When power fails, this part rises into the path of a spoked steel star on a robot joint's motor shaft and stops it. It slides in a 5 mm bore, 20 mm deep, in an aluminium housing whose deck is z = 0, with a 0.5 mm deep recess, 8 mm across, round the bore's mouth; the star is 1.5 mm thick with its underside at z = 3, and its spokes end 1.4 mm short of the bore's axis in the large joints and 1.8 mm in the small; a circuit board lies at z = 8. A spring 4.6 mm across, 6 mm long when compressed, lifts the part by 3 mm with 1.4 to 2.5 N, and a 2 mm rod pushes it down again from above. A spoke strikes sideways with up to 500 N, and 9,000 are needed a year.

The spoke strikes above the deck while the bore holds the pin below it, so the pin is a short cantilever. With its middle at z = 3.75 and the bore's mouth at -0.5, the blow bends the 4.96 mm shank with 500 × 4.25 / 12 = 177 MPa. A 3 mm shank would see 800 MPa. I turn the pin from 42CrMo4, harden it against the blows and grind the shank so that the weak spring can move it.

The shank is 14 mm long, which leaves 6 mm for the spring below. Raised, it still has 10.5 mm of guidance.

The head is 7.6 mm across and overlaps the spokes by 2.4 and 2.0 mm. At 2.5 mm high it stays 0.5 mm under the star when down, and covers the star's full thickness when up. A 0.5 mm radius under the head lies in the recess.

The part in OpenSCAD (millimetres):

```openscad
// Brake pin. Guided by the housing alone. Drawn pushed down, with its head under the star; without current the spring lifts the head between the spokes.

$fn = 96;

EASE = 0.3;
SLIP = 0.04;
PIN_D = 5;
PIN_SHANK = 14;
PIN_HEAD_D = 7.6;
PIN_HEAD_H = 2.5;
PIN_SINK = 0.5;

shank = PIN_D - SLIP;

rotate_extrude()
    polygon(concat(
        [
            [0, -PIN_SHANK],
            [shank / 2 - EASE, -PIN_SHANK],
            [shank / 2, -PIN_SHANK + EASE]
        ],
        // fillet under the head
        [for (i = [0 : $fn / 4])
            let (a = 180 - i * 360 / $fn)
            [shank / 2 + PIN_SINK * (1 + cos(a)), PIN_SINK * (sin(a) - 1)]],
        [
            [PIN_HEAD_D / 2, 0],
            [PIN_HEAD_D / 2, PIN_HEAD_H],
            [0, PIN_HEAD_H]
        ]
    ));
```
